- Job: hold the roots of four removable arms up against a quadcopter's bottom plate.
- Datum: centre of the aircraft, x forward, y left.
- Each arm has two M2.5 screws, entered from below: one at (±22, ±12), one at (±26.5, ±21.5). The arm runs along the line through them, and its motor is 60 mm from the inner screw.
- Four M2 socket heads, 3.8 mm across, sit above this plate at (±10, ±10) and must come out past it.
- Two more heads, 3.6 mm across, at (-30.25, ±12.75), must also pass.
- The arms' undersides are 5.3 mm above the ground; plate and screw heads share that height and must not touch down.
- Load: 100 N down at one motor in a crash.
- 150 a year, replaced after hard crashes.

Height comes first. A 2 mm plate and 1.4 mm button heads leave 1.9 mm above the ground.

The plate is milled from 2 mm aluminium 7075-T6 and anodised black. Its outline follows the load: four ears run out along the arms to 15.3 mm from the inner screws, joined by a narrower middle with a 12 mm square window. The rear edges slope past the two outer M2 heads with about 0.4 mm to spare. Holes of 4.2 mm let the four inner heads through, so the boards' screws come out with the clamp in place.

The crash load sets the material. With the arm levering on an ear's edge, 392 N acts 4.8 mm outside the screw. On 4.9 mm³ that is about 380 MPa. Phenolic laminate would be lighter and cheaper to replace, but the stress is several times what it bears. The aluminium yields at about 470 MPa, 1.2 times the stress, so the ear carries the load without staying bent. The plate weighs about 10 g, some 5 g more than in laminate.

CAD program (CadQuery, mm):

```python
"""Clamp plate, in aluminium 7075-T6."""

import math

import cadquery as cq

PLATE_T = 2
EDGE = 0.3
M25_CLEAR = 2.7
POST_X = 22
POST_Y = 12
ARM_ANGLE = 64.5
NUT_S = 10.5
STACK = 20
CLAMP_OUTLINE = [(-22, 0, 8), (-26, 8, 8), (-32.5, 24, 4), (-24, 28, 4), (-16, 14.5, 6), (16, 14.5, 6), (24, 28, 4), (32.5, 24, 4), (26, 8, 8), (22, 0, 8)]
CLAMP_WINDOW, KEY_HOLE = 12, 4.2

NUT_X = POST_X + NUT_S * math.cos(math.radians(ARM_ANGLE))
NUT_Y = POST_Y + NUT_S * math.sin(math.radians(ARM_ANGLE))


def rounded(points):
    """A polygon of (x, y, corner radius)."""
    corners = [p[:2] for p in points]
    shape = cq.Sketch().polygon(corners + corners[:1])
    for x, y, radius in points:
        if radius:
            corner = cq.selectors.NearestToPointSelector((x, y, 0))
            shape = shape.reset().vertices(corner).fillet(radius)
    return shape.reset()


def both_sides(half):
    """An outline that is symmetric about the x axis, from its left half."""
    return rounded(half + [(x, -y, r) for x, y, r in reversed(half) if y])


def clamp_window():
    return cq.Sketch().rect(CLAMP_WINDOW, CLAMP_WINDOW).vertices().fillet(3).reset()


plate = (
    cq.Workplane("XY")
    .placeSketch(both_sides(CLAMP_OUTLINE))
    .extrude(PLATE_T)
    .faces(">Z")
    .edges()
    .chamfer(EDGE)
    .cut(cq.Workplane("XY").placeSketch(clamp_window()).extrude(PLATE_T))
)

result = (
    plate.faces(">Z")
    .workplane(origin=(0, 0, PLATE_T))
    .rarray(2 * POST_X, 2 * POST_Y, 2, 2)
    .hole(M25_CLEAR)
    .rarray(2 * NUT_X, 2 * NUT_Y, 2, 2)
    .hole(M25_CLEAR)
    .rarray(STACK, STACK, 2, 2)
    .hole(KEY_HOLE)
)
```
